A micro servo carries its type name on a small flat deck beside its raised turret. The label has to stay on while the servo is handled with greasy fingers and pushed into trays.

- Flat area: 7.4 x 11.6 mm, with rounded edges on three sides and the turret's blended foot on the fourth.
- Keep at least 0.5 mm off every edge and the foot, allowing for placing by hand.
- As much room for print as that allows.
- Surface: smooth moulded plastic.
- 200,000 a year.

Self-adhesive PET film suits this: it resists grease and does not tear as paper does. At 0.1 mm it gives fingers and tray edges little to catch.

The cut size is 6 x 10.2 mm. On the 7.4 x 11.6 deck that leaves 0.7 mm all round when centred, so a label may sit 0.2 mm off and still keep its half millimetre. Corners are rounded to 0.6 mm, because a sharp corner is where peeling starts. The outline is plain enough for a steel-rule die working from the roll.

CAD program (build123d, mm):

```python
"""Label."""

from build123d import *

LABEL_L = 6
LABEL_W = 10.2
LABEL_T = 0.1
LABEL_R = 0.6

with BuildPart() as label:
    with BuildSketch():
        RectangleRounded(LABEL_L, LABEL_W, LABEL_R)
    extrude(amount=LABEL_T)

result = label.part
```
